This is the front end of a NEMA 23 stepper motor: it carries the front bearing and bolts the motor to a machine. Depths run back from the mounting face.

- Machine: 57.2 mm square face, pilot 38.1 × 1.5 mm, four 5.1 mm holes on a 47.14 mm square.
- Bearing: 30 × 9 mm, from 2 mm deep, sliding. A 1.2 mm circlip in front needs a 31.4 × 1.3 mm groove.
- Stator: octagon 57 mm across flats, face at 12 mm. Its coil ring stands 7 mm forward, between octagons of 34 and 46 mm. Magnets at 15.1 to 16.0 mm radius need a non-magnetic stop.
- The 30.01 mm bore is finished together with the stator's.
- Four M3 screws on a 36.2 mm square, heads 5.6 × 2.4 mm, below the face; 1,000 N each.
- Two 2.5 mm dowels, 51.6 mm apart, 3 mm off the middle, 5 mm in each piece.
- Loads: 128 N across, 148 N on the circlip, 1.62 N m.
- 20,000 a year.

At 20,000 a year a die pays, and the deep ring-shaped pocket would be slow to mill. Aluminium A380 casts well and is non-magnetic. The outside has 1° of draft and the pocket 2°, with 0.8 mm fillets at its floor. Mounting face, rear face, pilot, bore and groove are machined.

The pocket is 46.8 mm across and 7.6 mm deep. That leaves about 0.3 mm round the coil ring and 0.6 mm in front of it. It can't grow much, as only 0.6 mm of wall remains beside the screw holes.

Inside the pocket stands a hub, 32.8 mm across at its end. Together with the front wall it carries the bearing, and it reaches the stator, where it stops the magnets. Counterbores 3.2 mm deep sink the screw heads by 0.8 mm and leave 1.2 mm to the pocket's floor. The dowel holes are reamed to 2.49 mm, so the pins stay in the bell.

The part in CadQuery (millimetres):

```python
"""Front bell."""

import math
import cadquery as cq

FLANGE, FLANGE_T, FLANGE_R = 57.2, 4.8, 2.5
MOUNT_PITCH, MOUNT_HOLE = 47.14, 5.1
PILOT_D, PILOT_H, PILOT_ROOT = 38.1, 1.5, 0.4
BODY_R = 4
BORE = 30.01
LEAD_IN, EDGE_BREAK = 0.3, 0.2
BELL_L, BELL_DRAFT = 12, 1
BELL_POCKET_AF, BELL_POCKET_DEPTH, BELL_POCKET_DRAFT = 46.8, 7.6, 2  # 0.3 clear of the coil ring
BELL_HUB_D, BELL_POCKET_R, BELL_FILLET = 32.8, 1, 0.8
SCREW_PITCH, COUNTERBORE_D = 36.2, 6.2
SCREW_HOLE, COUNTERBORE_DEPTH = 3.2, 3.2
DOWEL_PITCH = 51.6
DOWEL_OFFSET = 3
DOWEL_SEAT_D, DOWEL_SEAT_DEPTH, DOWEL_DRILL, DOWEL_DRILL_DEPTH = 2.49, 6, 2.35, 7  # the bell's holes are reamed 0.01 tight, the stack's H7
FRONT_BEARING_AT = 2
CIRCLIP_T, CIRCLIP_GROOVE_D, CIRCLIP_GROOVE_W = 1.2, 31.4, 1.3
POLES = 8
POLE_PITCH = 360 / POLES
CIRCLIP_AT = FRONT_BEARING_AT - CIRCLIP_T
DOWEL_SPOTS = [(side * DOWEL_PITCH / 2, DOWEL_OFFSET) for side in (-1, 1)]


def slope(degrees):
    return math.tan(math.radians(degrees))


def octagon(across, corner):
    corner_radius = across / 2 / math.cos(math.radians(POLE_PITCH / 2))
    return cq.Sketch().regularPolygon(corner_radius, POLES, POLE_PITCH / 2).vertices().fillet(corner)


def bell_casting(face=0, rear=0, pilot=0):
    """The bell as it leaves the die, without its bore; the arguments are machining stock."""
    grown = 2 * face * slope(BELL_DRAFT)
    floor = BELL_L - BELL_POCKET_DEPTH
    depth = BELL_POCKET_DEPTH + rear
    lean = slope(BELL_POCKET_DRAFT)
    front = cq.Workplane("XY", origin=(0, 0, -face))
    flange = cq.Sketch().rect(FLANGE + grown, FLANGE + grown).vertices().fillet(FLANGE_R)
    body = front.placeSketch(octagon(FLANGE + grown, BODY_R)).extrude(face + BELL_L + rear, taper=BELL_DRAFT)
    spigot = front.circle(PILOT_D / 2 + pilot).extrude(-PILOT_H, taper=5 if pilot else 0)
    # room for the front coil ends, round the bearing hub
    pocket = (
        cq.Workplane("XY", origin=(0, 0, BELL_L + rear))
        .placeSketch(octagon(BELL_POCKET_AF + 2 * rear * lean, BELL_POCKET_R))
        .extrude(-depth, taper=BELL_POCKET_DRAFT)
    )
    hub = cq.Solid.makeCone(
        BELL_HUB_D / 2 + BELL_POCKET_DEPTH * lean, BELL_HUB_D / 2 - rear * lean, depth, cq.Vector(0, 0, floor)
    )
    return (
        front.placeSketch(flange)
        .extrude(face + FLANGE_T, taper=BELL_DRAFT)
        .union(body)
        .union(spigot)
        .cut(pocket)
        .union(hub)
        .edges(cq.selectors.BoxSelector((-FLANGE, -FLANGE, floor - 0.01), (FLANGE, FLANGE, floor + 0.01)))
        .fillet(BELL_FILLET)
    )


bell = (
    bell_casting()
    .cut(cq.Workplane("XY").cylinder(3 * BELL_L, BORE / 2))
    .faces("<Z").edges(cq.selectors.RadiusNthSelector(-1)).chamfer(LEAD_IN)
    .faces("<Z").edges(cq.selectors.RadiusNthSelector(0)).chamfer(EDGE_BREAK)
    .edges(cq.selectors.BoxSelector((-1, -1, -0.01), (1, 1, 0.01))).fillet(PILOT_ROOT)
    .edges(cq.selectors.BoxSelector((-1, -1, BELL_L - 0.01), (1, 1, BELL_L + 0.01)))
    .edges(cq.selectors.RadiusNthSelector(0)).chamfer(EDGE_BREAK)
    .cut(cq.Workplane("XY", origin=(0, 0, CIRCLIP_AT)).circle(CIRCLIP_GROOVE_D / 2).extrude(CIRCLIP_GROOVE_W))
)
bell = (
    bell.copyWorkplane(cq.Workplane(cq.Plane((0, 0, 0), (1, 0, 0), (0, 0, -1))))
    .rarray(MOUNT_PITCH, MOUNT_PITCH, 2, 2)
    .cskHole(MOUNT_HOLE, MOUNT_HOLE + EDGE_BREAK, 90, BELL_L)
    .rarray(SCREW_PITCH, SCREW_PITCH, 2, 2)
    .cboreHole(SCREW_HOLE, COUNTERBORE_D, COUNTERBORE_DEPTH, 2 * BELL_L)
    .copyWorkplane(cq.Workplane("XY", origin=(0, 0, BELL_L)))
    .pushPoints(DOWEL_SPOTS)
    .cskHole(DOWEL_SEAT_D, DOWEL_SEAT_D + 2 * LEAD_IN, 90, DOWEL_SEAT_DEPTH)
    .pushPoints(DOWEL_SPOTS)
    .hole(DOWEL_DRILL, DOWEL_DRILL_DEPTH)
)
underside = bell.faces("|Z").faces(cq.selectors.BoxSelector((-FLANGE, -FLANGE, -0.01), (FLANGE, FLANGE, 0.01))).val()
bell = bell.newObject(underside.outerWire().Edges()).chamfer(EDGE_BREAK)

result = bell
```
